Between a cable tray on the floor and the raised channel of a robot track, eight cables must climb in the open and be held so that their weight does not hang on the bends. They are 7 to 26 mm thick and 112 wide side by side. The channel floor's underside is 683.5 above the tray's base, and has an opening 128 wide and 240 long. Measured from the opening's near edge, the tray has two screw holes 25 inward under it, and the floor has two 35 outward; both pairs are 90 apart and take M6. The hall is dusty. Yearly quantity: 60.

The cables need a flat back to be tied to, right beside the opening. I fold one strip, 130 wide and 3 mm thick, into a Z, 673.5 high. With its screw holes 30 from the upright's middle in both foot and head, the floor's edge would jut 3.5 mm into the way of cables tied flat to the upright, and would chafe them. So the holes stand 25 from the upright's middle in the foot and 35 in the head. That brings the upright's face 1.5 mm inside the opening, and the cables pass straight up.

The head turns away from the opening and is screwed up under the floor, which keeps the way free. The foot turns the other way and is screwed to the tray. Fifteen upright slots, 14 x 6, in three rows 180 apart take cable ties, so each cable is held three times on its way up. The slots stand at 22 pitch across the width. Screw holes are 7 mm, which gives the M6 screws 0.5 mm each way sideways, but nothing in height, where a tray on the slab and a levelled frame differ most. A slab can be 10 mm out, and a ladder of the full 683.5 couldn't take that up. So mine is 10 mm shorter, and is packed under its foot with steel shims, 10 mm on a true slab and anything from none to 20 on others, on M6x35 screws. Galvanised sheet needs no coating, and the outer cut edges are broken by 0.3 to spare the cables. Ties and cables bear on the slots' edges, so these are broken by 0.3 too, on both faces.

The model, in CadQuery:

```python
"""Cable ladder. x runs along the track, toward the opening, from the upright's middle, which stands at the opening's near edge; z = 0 lies on the shims, 10 above the tray's base on a true slab. The cables are tied through its slots."""

import cadquery as cq

BEAM_Z = 750
MEMBER = 100
FLOOR_Z = BEAM_Z + MEMBER
THIN = 1.5
SHEET_HOLE = 7
TRAY_Z = 165
LADDER_W = 130
LADDER_T = 3
LADDER_LEG = 50
LADDER_SCREWS = (60, 90)
LADDER_SHIFT = 5  # the upright stands so much nearer the opening than midway between its screws, so that the cables clear the floor's edge
LADDER_PACK = 10  # shims under the foot on a true slab; 0 to 20 take up one that is 10 out
LADDER_H = FLOOR_Z - TRAY_Z - THIN - LADDER_PACK
EDGE_BREAK = 0.3  # brushed onto the cut edges of what is too long to tumble
SIDES = (-1, 1)

LADDER_FOOT, LADDER_HEAD = (
    [(s * LADDER_SCREWS[0] / 2 - LADDER_SHIFT, j * LADDER_SCREWS[1] / 2) for j in SIDES] for s in (1, -1)
)

face = LADDER_T / 2  # the upright's faces lie at x = -face and face
inner = LADDER_T  # bend radii
outer = inner + LADDER_T

# the folded sheet: foot, upright and head
ladder = (
    cq.Workplane("XZ", origin=(0, LADDER_W / 2, 0))
    .moveTo(LADDER_LEG, 0)
    .lineTo(outer - face, 0)
    .tangentArcPoint((-face, outer), relative=False)
    .lineTo(-face, LADDER_H - LADDER_T - inner)
    .tangentArcPoint((-face - inner, LADDER_H - LADDER_T), relative=False)
    .lineTo(-LADDER_LEG, LADDER_H - LADDER_T)
    .lineTo(-LADDER_LEG, LADDER_H)
    .lineTo(face - outer, LADDER_H)
    .tangentArcPoint((face, LADDER_H - outer), relative=False)
    .lineTo(face, LADDER_T + inner)
    .tangentArcPoint((face + inner, LADDER_T), relative=False)
    .lineTo(LADDER_LEG, LADDER_T)
    .close()
    .extrude(LADDER_W)
)

# the cut edges, but not the fold lines or the short edges across a wall
ladder = (
    ladder.edges()
    .filter(lambda e: e.Length() > 10 and (abs(e.Center().y) > 1 or abs(e.Center().x) > LADDER_LEG - 1))
    .chamfer(EDGE_BREAK)
)

foot_holes = cq.Workplane("XY").pushPoints(LADDER_FOOT).circle(SHEET_HOLE / 2).extrude(LADDER_T)
head_holes = (
    cq.Workplane("XY", origin=(0, 0, LADDER_H - LADDER_T))
    .pushPoints(LADDER_HEAD)
    .circle(SHEET_HOLE / 2)
    .extrude(LADDER_T)
)
slots = (
    cq.Workplane("YZ", origin=(-LADDER_T, 0, LADDER_H / 2))
    .rarray(22, 180, 5, 3)
    .slot2D(8 + 6, 6, 90)
    .extrude(2 * LADDER_T)
)
ladder = ladder.cut(foot_holes).cut(head_holes).cut(slots)

# the slots' edges, on both faces
ladder = (
    ladder.edges()
    .filter(lambda e: e.Length() < 10 and abs(abs(e.Center().x) - LADDER_T / 2) < 1e-3)
    .chamfer(EDGE_BREAK)
)

result = ladder
```
